- Lets the owner of a pool cleaner choose one of three spring settings with a flat screwdriver, from outside.
- Datum: the adjuster's axis, with x outward from the cleaner's centre plane.
- Passes through a 12.3 mm hole in a wall from x = 53 to 55.5. A moving part sweeps by 3.5 mm outside the wall.
- Its inner end is carried by a plate from x = 37 to 39.5, with a slot 4.3 mm wide that stays open downward; only the spring below keeps the adjuster up in it.
- A torsion spring sits 19 mm behind the axis, at the same height, with a mean coil radius of 3.6 mm. Its 1 mm leg comes forward at x = 49, passes below the axis and presses up on the adjuster with up to 3 N, and with up to 5 N while the flap that it holds shut is folded back by 20°.
- Each setting should turn that leg by about 6° from the last, and hold by itself.
- Under water, with grit; 20,000 a year.

The spring leg can do the locking. It lies on one of three flats, 120° apart, and a flat under a pressing wire resists turning. No separate detent is needed.

The leg meets the cam about 16.7 mm from the coil, so 6° asks for steps of about 1.7 mm. The flats lie 3.3, 5.0 and 6.7 mm from the axis, on a cam of 7.2 mm radius that spans x = 46.7 to 51.3.

The dial is 12 mm across and flush with the wall, clear of the part that sweeps by. Its slot is 1.6 mm wide and runs out at one edge only, so it also points to the setting. A 14.5 mm flange behind the wall keeps the dial from coming out, and a shoulder at x = 39.7 stops it inward. From there a 4 mm pin passes through the plate's slot.

Acetal turns freely when wet. It is moulded along its axis, and cored from both ends to keep the sections thin.

The model, in CadQuery:

```python
"""Flap adjuster. A flush dial with a cam of three flats, along x as it sits in the left wall. A flat screwdriver turns it from outside, over the top of the part that sweeps by."""

import math
import cadquery as cq

DRAFT = 0.7
WALL = 2.5
SIDE_X = 55.5
REAR_FLAP_Y = 122
ADJUSTER_Y = REAR_FLAP_Y - 19
DIAL_D = 12
HANGER_X, HANGER_PIN = 39.5, 4
FLAP_COIL = 3.6
FLAP_WIRE = 1
CAM_R, ADJUSTER_FLATS = 7.2, {-120: 3.3, 0: 5, 120: 6.7}  # settings I, II and III: angle, height of the flat


def polar(r, angle, about=(0, 0)):
    return about[0] + r * math.cos(math.radians(angle)), about[1] + r * math.sin(math.radians(angle))


def tan(angle):
    return math.tan(math.radians(angle))


def side(x):
    """A workplane in (y, z) at level x."""
    return cq.Workplane("YZ", origin=(x, 0, 0))


def tapered(at, d, start, end, draft=DRAFT):
    """A round post of diameter d at level start, narrowing by the draft to level end."""
    height = abs(end - start)
    return cq.Solid.makeCone(
        d / 2,
        d / 2 - height * tan(draft),
        height,
        cq.Vector(start, *at),
        cq.Vector(math.copysign(1, end - start), 0, 0),
    )


SIDE_IN = SIDE_X - WALL
CAM_LEG = math.degrees(math.asin((FLAP_COIL + ADJUSTER_FLATS[0] + FLAP_WIRE / 2) / (REAR_FLAP_Y - ADJUSTER_Y)))  # fall of the rear spring's leg toward the cam


def cam_outline(plane, inset=0.0):
    """The circle of the cam with its three flats, moved inward by inset."""
    r = CAM_R - inset
    flats = []
    for angle, height in ADJUSTER_FLATS.items():
        middle = angle + CAM_LEG - 90
        half = math.degrees(math.acos((height - inset) / r))
        flats.append((middle - half, middle + half))
    first = flats[0][0]
    starts = [start for start, _ in flats[1:]] + [first + 360]
    plane = plane.moveTo(*polar(r, first))
    for (_, end), following in zip(flats, starts):
        plane = plane.lineTo(*polar(r, end)).threePointArc(polar(r, (end + following) / 2), polar(r, following))
    return plane.close()


cam = cam_outline(side(SIDE_IN - 6.3), 4.6 * tan(0.6))
cam = cam_outline(cam.workplane(offset=4.6)).loft()

dial = (
    side(SIDE_IN - 1.7).circle(CAM_R + 0.05).extrude(1.5)
    .union(side(SIDE_IN - 0.2).circle(DIAL_D / 2).extrude(WALL + 0.2))
    .union(cam)
)
for angle in (72, 158):
    dial = dial.cut(tapered(polar(4.8, angle + CAM_LEG - 90), 2.4, SIDE_IN - 6.3, SIDE_IN - 2, 1))

dial = (
    dial
    .union(tapered((0, 0), 6.2, SIDE_IN - 6, HANGER_X + 0.2))
    .union(side(HANGER_X - WALL - 0.3).circle(HANGER_PIN / 2).extrude(WALL + 0.5))
    .cut(side(SIDE_X - 2.3).center(0, (4.6 - DIAL_D) / 2).rect(1.6, 4.6 + DIAL_D).extrude(2.3))
    .cut(tapered((0, 0), 4.2, SIDE_X, SIDE_IN - 6, 1))
    .cut(side(HANGER_X + 2).circle(2.8 / 2).extrude(SIDE_IN - 6 - (HANGER_X + 2)))
)

result = dial
```
